The sloping nose of a robot tape head holds a cutter's muscle and cranks, and this cover keeps fingers out of them. Points are (a, b): a down the tape's line, b square out of it.
- It rests on three posts at (-25.5, -92.5), (100, -18) and (114, -57.5), and on a tape guide at (12.5, -6), all in one plane. It may stand up to 5 mm in front of that plane.
- The upper cover's edge runs from (-42, -54) to (-27.5, -108). A filler piece's edge goes from (-40, -54) by a rounded corner near (-21, -21) to (-27, 0).
- A removable blade shroud fills the space past a = 81.6 above b = -13, and all past a = 121.6.
- The muscle lies from (-40, -34) to (108, -34), and the cranks' tail comes down to (70, -62). A spring 8.5 mm across runs from the tail to the post at (114, -57.5). The posts stand on a plate 24.5 mm behind the supports' plane.
- The tape's liner runs up the nose along the line from (121, -61) to (-29, -101). A guide closes that side from a = -18 to 23.
- It comes off for service and bears only a hand's push. 100 a year.

All four supports lie in one plane, so a flat sheet fits them, with two lips folded back from its lower edge: 2 mm 5052-H32, laser cut, folded and powder coated. 6061-T6 would crack in such tight bends. It stands 2 mm in front of the supports, plus the low heads of its screws, within the 5 mm allowed.

The outline follows its neighbours. The upper end runs beside the main cover's edge and, with a 25 mm radius, round the filler piece. At the shroud it is notched at a = 81 and ends at a = 121, which leaves 0.6 mm, so the shroud comes off without touching the cover.

The lower edge slopes 15° to the tape's line, so the cover narrows toward the tip and still hides the lower posts and the muscle, all but its first 12 mm, which lie behind the filler piece. Four 4.5 mm holes give M4 screws 0.5 mm of room, enough for posts that are each screwed on separately.

A flat sheet alone would shut only the front. Along its lower edge 24.5 mm would stay open to the plate behind, and the cranks' tail is only 12 mm in from there, so a finger would reach it from below. That edge therefore has a lip folded 19 mm back from a = 25 to 100, just over 1 mm inside the liner's line, which leaves a gap of 5.5 mm. The tail is 11 mm in from the lip, and ISO 13857 asks for 10 mm behind a slot of up to 6 mm. Past a = 100 the spring is in its way, and 12 mm would stay open up to the post, with the cranks 15 mm in. There a second lip, just as deep, runs from a = 102 to 115, 1 mm outside the liner's line, so the liner passes between the two.

Both bends have an inside radius of 2 mm. The second one starts 2 mm from the hole at (114, -57.5), which would be pulled out of round, so that hole is drilled after folding.

The part in CadQuery (millimetres):

```python
"""Nose cover, seen from the front: X runs level and Y up. The brief's (0, 0) lies at (302, 173), and a runs 60 degrees below X. Z = 0 rests on the supports."""

import math
import cadquery as cq

NOSE_X, NOSE_Z, SLOPE = 302, 173, 60


def polar(centre, radius, angle):
    return centre[0] + radius * math.cos(math.radians(angle)), centre[1] + radius * math.sin(math.radians(angle))


def xz(a, b):
    """The brief's point (a, b) in X and Y."""
    return polar(polar((NOSE_X, NOSE_Z), a, -SLOPE), b, 90 - SLOPE)


CLEAR = {2.5: 2.9, 3: 3.4, 4: 4.5, 5: 5.5, 6: 6.6}
COVER_T = 2
NOTCH_X = 234.5
NOSE_EDGE_B = 2.5
NOSE_END_A, NOTCH_A, NOTCH_B = 121, 81, -13.7
NOSE_LOW = lambda a: -93 + a * math.tan(math.radians(SLOPE - 45))  # the lower edge slopes 45 degrees to X, and so 15 to the tape's line
COVER_POSTS = [(-25.5, -92.5), (100, -18), (114, -57.5)]
GUIDE_SCREWS = [(12.5, -6), (45, -6)]
LIPS = [(25, 100, 1), (102, 115, -3.4)]  # from a to a, and how far inside the lower edge the outer face stands; the liner runs between the two
LIP_DEPTH, BEND_R, RELIEF = 19, 2, 2  # the relief is cut beside each end of a bend

CORNER_Z, CORNER_KNEE, CORNER_R = 180, 273, 25

edge = lambda a: xz(a, NOSE_LOW(a))

# (x, y, corner radius)
corners = [
    (NOTCH_X + 1, CORNER_Z, 1),
    (CORNER_KNEE, CORNER_Z, CORNER_R),
    (*xz(-25, NOSE_EDGE_B), 2),
    (*xz(NOTCH_A, NOSE_EDGE_B), 1),
    (*xz(NOTCH_A, NOTCH_B), 1),
    (*xz(NOSE_END_A, NOTCH_B), 2),
    (*edge(NOSE_END_A), 2),
    (*edge(-29), 4),
]

sheet = cq.Workplane("XY").polyline([c[:2] for c in corners]).close().extrude(COVER_T)
for x, y, radius in corners:
    sheet = sheet.edges("|Z").edges(cq.selectors.NearestToPointSelector((x, y, COVER_T / 2))).fillet(radius)

screws = (
    cq.Workplane("XY")
    .pushPoints([xz(*p) for p in COVER_POSTS + GUIDE_SCREWS[:1]])
    .circle(CLEAR[4] / 2)
    .extrude(COVER_T)
)
sheet = sheet.cut(screws)

LOWER_EDGE = cq.Plane(origin=(*edge(0), 0), xDir=(1, 1, 0), normal=(1, -1, 0))  # X points in from the edge, Y to the front, and Z runs along it toward the tip
along = lambda a: a / math.cos(math.radians(SLOPE - 45))

cover = sheet
for start, end, outer in LIPS:
    inner, bend = outer + COVER_T, outer + COVER_T + BEND_R
    relief = (
        cq.Workplane(LOWER_EDGE)
        .workplane(offset=along(start - RELIEF))
        .polyline([(-1, 0), (bend, 0), (bend, COVER_T), (-1, COVER_T)])
        .close()
        .extrude(along(end + RELIEF) - along(start - RELIEF))
    )
    lip = (
        cq.Workplane(LOWER_EDGE)
        .workplane(offset=along(start))
        .moveTo(outer, -LIP_DEPTH)
        .lineTo(inner, -LIP_DEPTH)
        .lineTo(inner, -BEND_R)
        .tangentArcPoint((bend, 0), relative=False)
        .lineTo(bend + 1, 0)
        .lineTo(bend + 1, COVER_T)
        .lineTo(bend, COVER_T)
        .tangentArcPoint((outer, -BEND_R), relative=False)
        .close()
        .extrude(along(end) - along(start))
    )
    cover = cover.cut(relief).union(lip)

result = cover
```
